Front skin for the strip of controls below a rack console's screen. It covers the fixings and gives one smooth face.

- Datum: x from the screen's centreline, y from the row of keys.
- It goes on painted steel that spans x -138 to 104 and ends at y = -10.3. That edge is bent back with an outer radius of 2, so the steel is flat only above y = -8.3.
- Keys, 9.5 mm round, at x -82.5, -59.3, -36.1, -12.9 and 20. The steel's holes for them are 10.3.
- A jack, 11.6 x 10.4, at x = 65; its rim stands 0.3 out of the steel.
- A slide switch in a slot 5.5 x 3 at x 78.5, y -1.
- Flush fixings to hide: x -98, -47.7, 3.5 and 90 on the row, and x -126, y 2.7.
- When the screen slides shut, other keys pass 1.7 from the steel.
- Fingers, cleaning cloths, 0 to 40 °C. 2,000 a year.

Polycarbonate film 0.3 thick lies level with the jack's rim and leaves 1.4 to the keys that pass by. It stands up to fingers and cloths, and its own adhesive holds it, so no screw shows.

The outline is 241 x 17.7, set back 0.5 from the steel's ends and 2.3 from its lower edge, where a cloth would otherwise lift it. The steel's bend takes up 2 of that 2.3, so the film ends 0.3 inside the flat, at y = -8. Set back only 1.5, its last 0.5 would hang over the bend, 0.06 clear of it at the rim, and a cloth could still catch it.

The key windows are 10.5, slightly wider than the holes in the steel. A film laid on 0.1 out of place then still doesn't overhang them. The jack's window has 0.25 all round; the switch's slot is the same size as the one in the steel.

The film is cut with a steel-rule die, which is cheap at this volume but tears narrow bridges. The narrowest here, between the jack's window and the lower edge, is 2.55, still eight times the film's thickness. The windows leave all five fixings covered.

The part in CadQuery (millimetres):

```python
"""Control overlay. Y is 0 at 16.3 below the row of keys; Z is 0 on the steel."""

import cadquery as cq

FILM_T = 0.3
SHOULDER = 26
CHIN = 6
CHIN_X = (-138, 104)
CONTROL_Y, CONTROL_KEYS, CONTROL_D = 16.3, (-82.5, -59.3, -36.1, -12.9, 20), 9.5
RJ11_X, RJ11, UPGRADE_X, UPGRADE_SLOT = 65, (11.6, 10.4), 78.5, (5.5, 3)


def control_windows(play):
    return (
        cq.Workplane("XY")
        .pushPoints([(x, CONTROL_Y) for x in CONTROL_KEYS])
        .circle(CONTROL_D / 2 + play)
        .moveTo(RJ11_X, CONTROL_Y)
        .rect(RJ11[0] + play, RJ11[1] + play)
        .moveTo(UPGRADE_X, CONTROL_Y - 1)
        .rect(*UPGRADE_SLOT)
        .extrude(FILM_T)
    )


x0, x1 = CHIN_X[0] + 0.5, CHIN_X[1] - 0.5
y0, y1 = CHIN + 2.3, SHOULDER  # the steel's bend takes up the first 2

overlay = (
    cq.Workplane("XY")
    .moveTo((x0 + x1) / 2, (y0 + y1) / 2)
    .rect(x1 - x0, y1 - y0)
    .extrude(FILM_T)
    .edges("|Z")
    .fillet(0.5)
    .cut(control_windows(0.5))
)

result = overlay
```
